Spliced fibres lie in an open tray, 190 × 124 mm outside and 10 mm high, and need a cover that comes off by hand without disturbing them. Each end of the tray has two ledges, 6 mm long and 30 mm either side of the middle line, standing 1 mm out, with undersides that rise at 45° from 3 mm above the tray's bottom. Washers of 9 mm diameter sit on the middle line 103 mm from the centre at both ends and must stay reachable, fibres loop past 128 mm from the centre, and 4,000 are made a year.

Fingers need something to lift, and the hooks must let go when they do. Each of the four hooks hangs on a leg, 12 mm wide and 1.6 mm thick, directly under a finger lip that stands 8 mm out. Lifting the lip swings the hook outward, and the 45° faces help it off the ledge. The hooks reach 0.5 mm under the ledges; the pull-off force is to be tested.

It is moulded in ABS, 1.6 mm thick. The roof rests on the tray's walls, and a skirt 2.5 mm deep surrounds them with 1.2 mm of play. At 195.6 mm long the lid ends 0.7 mm short of the washers, so the tray's fixings stay free.

A slot through the roof above each hook lets the mould form the hook's slope from above. The tool then opens straight, without slides.

The model, in CadQuery:

```python
"""Cassette lid. Drawn where it sits on the cassette. Lifting a finger lip swings the hook under it outward."""

import math

import cadquery as cq

TRAY_L = 190
TRAY_W = 124
TRAY_H = 10
WALL = 1.6
CATCH_Y, CATCH_L, CATCH_Z, CATCH_OUT = 30, 6, 3, 1  # ledges and hooks meet at 45 degrees, so that the lid pulls off
CATCHES = [
    cq.Location((s * TRAY_L / 2, y, 0), (0, 0, 1), -90 * s) for s in (1, -1) for y in (CATCH_Y, -CATCH_Y)
]
HOOK_IN, HOOK_PLAY, LID_GAP, SKIRT, LEG_L, LEG_LOW, LIP = 0.5, 0.15, 1.2, 2.5, 12, 1, 8
LID_L, LID_W = TRAY_L + 2 * (LID_GAP + WALL), TRAY_W + 2 * (LID_GAP + WALL)


def lid_window():
    """The opening over a hook of the lid, through which the mould forms its slope."""
    length, width = CATCH_L + 0.4, LID_GAP + 0.1
    height = TRAY_H + WALL + 1 - CATCH_Z
    flare = 2 * height * math.tan(math.radians(1))
    window = (
        cq.Workplane("XY", origin=(0, width / 2, TRAY_H + WALL))
        .workplane(invert=True)
        .rect(length + flare, width + flare)
        .extrude(height, taper=1)
    )
    low, top = CATCH_Z - HOOK_PLAY, TRAY_H + 2 * WALL
    above_slope = (
        cq.Workplane("YZ")
        .polyline([(-1, low - 1), (2, low + 2), (2, top), (-1, top)])
        .close()
        .extrude(CATCH_L, both=True)
    )
    return window.intersect(above_slope)


rim, tip = TRAY_H - SKIRT, CATCH_OUT - HOOK_IN


def rounded_block(length, width, radius, height, y=0):
    """A drafted block with rounded corners that stands on the level of the rim."""
    outline = cq.Sketch().rect(length, width).vertices().fillet(radius)
    return cq.Workplane("XY", origin=(0, y, rim)).placeSketch(outline).extrude(height, taper=1)


lid = rounded_block(LID_L, LID_W, 5, SKIRT + WALL).faces(">Z").edges().fillet(1)
for y in (CATCH_Y, -CATCH_Y):  # finger lips
    lid = lid.union(rounded_block(LID_L + 2 * LIP, LEG_L + 2, 3, WALL, y))
lid = lid.cut(rounded_block(LID_L - 2 * WALL, LID_W - 2 * WALL, 5 - WALL, SKIRT))
lid = lid.edges(
    cq.selectors.BoxSelector((-LID_L, -LID_W, TRAY_H - 0.01), (LID_L, LID_W, TRAY_H + 0.01))
).fillet(0.4)

legs = (
    cq.Workplane("XY", origin=(0, 0, rim))
    .workplane(invert=True)
    .rarray(LID_L - WALL, 2 * CATCH_Y, 2, 2)
    .rect(WALL, LEG_L)
    .extrude(rim - LEG_LOW, taper=1)
)
lid = lid.union(legs)

hook = (
    cq.Workplane("YZ")
    .polyline([(LID_GAP + 0.2, LEG_LOW), (LID_GAP + 0.2, CATCH_Z + 2), (tip, CATCH_Z + 2), (tip, CATCH_Z)])
    .close()
    .extrude(CATCH_L / 2, both=True)
)
window = lid_window()
for place in CATCHES:
    lid = lid.union(cq.Workplane(obj=hook.val().moved(place)))
    lid = lid.cut(cq.Workplane(obj=window.val().moved(place)))

result = lid
```
